At the hips and ankles of a small walking robot, a servo drives the roll joint from behind. The front of the same joint needs a free-turning support that the leg's next link can be screwed or keyed to. Four a year.

Measure outward along the axis from the floor of a round recess in the servo block, 17.8 mm across and 1.2 mm deep. A fixed brass stud, 5.95 mm across, ends at 4.5 mm in a 0.4 mm chamfer. The link's seat also lies at 4.5 mm, in a recess 17.4 mm across. Its four M2 screws stand on a 13 mm circle and reach 4 mm in. At the ankles they clamp the link; at the hips they are tightened in the support first, and their heads key into blind sockets in the link. Keep 0.5 mm clear of the floor of the block's recess, and 0.4 mm clear of its wall.

The joint rolls by up to 45° and carries about 17 N radially. It runs indoors, without seals or regular greasing.

This is a bearing and a screw flange in one, so I make it a single disc. Acetal runs dry on brass and takes a tapped thread.

The seat at 4.5 mm and the 0.5 mm gap to the block leave a thickness of 4 mm. Over a 6 mm bore, less the chamfers of bore and stud, the load gives 17 / (6 × 3.3) = 0.9 MPa. The bore has 0.05 mm of clearance on the stud, so the joint has little shake.

The disc is 17 mm across and sits in the link's recess with 0.2 mm all round. Four M2 threads go right through on the 13 mm circle, so each screw can use 4 mm of thread, twice its diameter. Rim and bore are turned in one chucking, which keeps them concentric. A chamfer at the back of the bore leads the disc onto the stud.

CAD program (CadQuery, mm):

```python
"""Free horn. Has four M2 holes on a 13 mm circle, and turns on the brass stud.
z points outward from the disc's back face, which lies 0.5 mm out from the floor of the block's recess"""

import cadquery as cq

HORN_D = 17
HORN_PCD = 13
HORN_HOLES = [(a * HORN_PCD / 8 ** 0.5, b * HORN_PCD / 8 ** 0.5) for a in (1, -1) for b in (1, -1)]
FREE_HORN_T = 4
FREE_HORN_BORE = 6


horn = (
    cq.Workplane("XY")
    .circle(HORN_D / 2)
    .circle(FREE_HORN_BORE / 2)
    .extrude(FREE_HORN_T)
    .faces(">Z")
    .edges(cq.selectors.RadiusNthSelector(-1))
    .chamfer(0.3)
    .faces("<Z")
    .edges(cq.selectors.RadiusNthSelector(0))
    .chamfer(0.3)
)
horn = horn.cut(cq.Workplane("XY").pushPoints(HORN_HOLES).circle(1).extrude(FREE_HORN_T))

result = horn
```
